Design the fixed pin on which one end of a mower's deck-lift shaft swings. It stands in a 16.25 mm hole in a 4.76 mm steel plate, and measured from that plate's inner face a bronze bush of 16 mm bore runs from 3.5 to 19.5 mm, with a 28 mm flange toward the plate and a hollow shaft end around it; the shaft may float only 0.5 mm toward the plate. The swing is slow, about 50°, the load reaches 1.9 kN across the pin when the lift stalls, grass and dust are about, and 1200 pins are needed a year.

One turned piece of S235 does three jobs, and it welds readily. A 16 mm spigot centres it in the plate. It is 2.76 mm long, so it ends 2 mm short of the far face and leaves a pocket for a plug weld that doesn't stand proud. A 25 mm collar, 3 mm thick, lies against the plate, takes the tilting load there and stops the bush flange after 0.5 mm.

The journal is 15.92 mm, for 0.08 mm of running play, and 20 mm long, so it passes right through the bush. Its 1 mm chamfer helps the shaft on. The load acts 11.5 mm from the plate: 1.9 kN x 11.5 mm = 22 N m, or 54 MPa in a 16 mm section. The bush sees about 7 MPa.

CAD program (build123d, mm):

```python
"""Pivot pin."""

from functools import cache
from build123d import *

T_PLATE = 4.76
LEAD = 0.5  # lead-in on shaft ends and bores
PIVOT_BUSH = (16, 22, 16, 28, 3)
PIVOT_COLLAR_D = 25
PIVOT_COLLAR = 3
PIVOT_PIN_L = 20


def turning(*points):
    """Half section of a round piece about z, from (radius, z) or (radius, z, chamfer)."""
    corners = []
    for k, (r, z, *broken) in enumerate(points):
        here = Vector(r, z)
        corners += [here + (Vector(points[j % len(points)][:2]) - here).normalized() * broken[0] for j in (k - 1, k + 1)] if broken else [here]
    with BuildSketch(Plane.XZ) as half:
        Polygon(*corners, align=None)
    return half.sketch


@cache
def make_pivot_pin():
    """Its collar lies on the pivot plate at z = 0; the spigot ends short, for a plug weld."""
    r, journal = PIVOT_BUSH[0] / 2, PIVOT_BUSH[0] / 2 - 0.04
    with BuildPart() as pin:
        revolve(turning((0, 2 - T_PLATE), (r, 2 - T_PLATE, LEAD), (r, 0), (PIVOT_COLLAR_D / 2, 0), (PIVOT_COLLAR_D / 2, PIVOT_COLLAR), (journal, PIVOT_COLLAR), (journal, PIVOT_COLLAR + PIVOT_PIN_L, 1), (0, PIVOT_COLLAR + PIVOT_PIN_L)), Axis.Z)
    return pin.part


result = make_pivot_pin()
```
